A toy-like astronaut figure has fixed arms, each made as a front and a rear shell. This is the rear shell of the left arm; 100,000 are needed a year. Positions are x from the figure's axis and z from the table, in mm; the seam is y = 0.

- The hand is centred at (44.7, 55.3), the shoulder at (34.5, 74.5).
- The torso is a wall from radius 26 to 28 above z 68; below, its belly swells to an outer radius of 30.8 at z 54. Its halves close round the arm through a notch 7.05 high at z 72, reaching 3.77 behind the seam.
- The front shell brings two pins, 2.0 across and 2.5 long, at (45.6, 53.5) and (36.3, 71.0).
- A strap arches over the arm within radius 33 of the axis. It leaves 11 behind the seam, up to z 82.5.
- Someone may push the hand backward with 50 N.
- The arm should look like a padded sleeve with a cuff and a fist.

The push on the hand decides the root. It acts about 17 mm outside the torso, so it gives 0.84 N m of bending and, as the hand hangs 17 mm below the root, as much twist. With the front shell glued on, the root is a solid 7 x 7.5 mm. That makes about 13 MPa in bending and 12 MPa in shear, which ABS bears.

Behind the torso wall the root widens to a flange 9.8 mm high, so the arm can't be pulled out once the body is closed.

The rest is a shell with 2 mm walls, 1.5 mm in the groove between cuff and sleeve, injection moulded and drawn straight back from the seam. Two 4.2 mm posts have 2.1 mm holes for the pins, which align the halves while the glue sets. The fist has a radius of 11.8 mm and the sleeve 9.5 mm, narrowing to 7.5 mm at the shoulder, with a rolled cuff between fist and sleeve. A flat at x 28.15 stands 0.15 mm off the torso.

The model, in CadQuery:

```python
"""Left arm rear."""

import math
import cadquery as cq

WALL = 2.0
DRAFT = 1.0
PEG_HOLE = 2.5
TORSO_R = 28
FIST_AT, FIST_R, ARM_SPREAD, ARM_WALL = (44.7, 55.3), 11.8, 28, 2
CUFF, SLEEVE_R, SHOULDER = (7, 12.5), 9.8, (21.8, 7.7)  # along the arm from the fist; the shoulder's place and radius
ARM_FLAT, ROOT_X, ROOT_Z, ROOT_H, ROOT_W = 28.15, 23.4, 72, 7, 7.5  # the root that the body halves trap


def slope(degrees):
    return math.tan(math.radians(degrees))


def height_on(r, x):
    return math.sqrt(r * r - x * x)


ARM_AT = cq.Location((FIST_AT[0], 0, FIST_AT[1]), (0, 1, 0), -ARM_SPREAD)
ARM_PINS = [(ARM_AT * cq.Location((0, 0, s))).toTuple()[0] for s in (-2, SHOULDER[0] - 4)]


def arm_skin(inset):
    """Fist, cuff, sleeve and shoulder, with a flat where the arm meets the torso."""
    fist, sleeve, top = FIST_R - inset, SLEEVE_R - inset, SHOULDER[1] - inset

    def on_shoulder(degrees):
        a = math.radians(degrees)
        return (top * math.cos(a), SHOULDER[0] + top * math.sin(a))

    outline = (
        cq.Workplane(cq.Plane(origin=(0, 0, 0), xDir=(0, -1, 0), normal=(-1, 0, 0)))
        .moveTo(0, -fist)
        .threePointArc((fist, 0), (sleeve - 0.6, height_on(fist, sleeve - 0.6)))
    )
    if inset:
        outline = outline.lineTo(sleeve, CUFF[1])
    else:
        outline = (
            outline
            .threePointArc((sleeve + 0.3, sum(CUFF) / 2 + 0.3), (sleeve - 0.5, CUFF[1]))
            .threePointArc((sleeve - 0.3, CUFF[1] + 0.6), (sleeve - 0.3, CUFF[1] + 1.4))
        )
    arm = (
        outline
        .lineTo(*on_shoulder(12))
        .threePointArc(on_shoulder(50), (0, SHOULDER[0] + top))
        .close()
        .revolve(360, (0, 0, 0), (0, 1, 0))
    )
    flat = cq.Plane(origin=(ARM_FLAT + inset, 0, 0), xDir=(0, 0, 1), normal=(1, -slope(DRAFT), 0))
    outside = cq.Workplane(flat).rect(400, 400).extrude(100)
    return cq.Workplane(obj=arm.val().moved(ARM_AT)).intersect(outside)


def make_left_arm_rear():
    front = cq.Workplane("XZ").rect(400, 400).extrude(90)
    body = arm_skin(0).cut(front).cut(arm_skin(ARM_WALL))

    # the root's neck and flange, and two pins between the halves
    neck = (
        cq.Workplane("ZX", origin=(ROOT_X + 3.25, 0, ROOT_Z))
        .rect(ROOT_H, 5.5)
        .extrude(ROOT_W / 2, taper=DRAFT)
    )
    torso_room = cq.Workplane("XY", origin=(0, 0, 60)).circle(TORSO_R - WALL - 0.1).extrude(30)
    flange = (
        cq.Workplane("ZX", origin=(ROOT_X + 2, 0, ROOT_Z))
        .rect(ROOT_H + 2.8, 4)
        .extrude(ROOT_W / 2 + 2, taper=DRAFT)
        .intersect(torso_room)
    )
    body = body.union(neck).union(flange)

    pin_room = arm_skin(ARM_WALL / 2)
    for at in ARM_PINS:
        pin = cq.Solid.makeCone(2.1, 2.1 + 14 * slope(DRAFT), 14, cq.Vector(*at), cq.Vector(0, 1, 0))
        hole = cq.Workplane("ZX", origin=at).circle((PEG_HOLE - 0.4) / 2).extrude(3)
        body = body.union(cq.Workplane(obj=pin).intersect(pin_room)).cut(hole)
    return body


result = make_left_arm_rear()
```
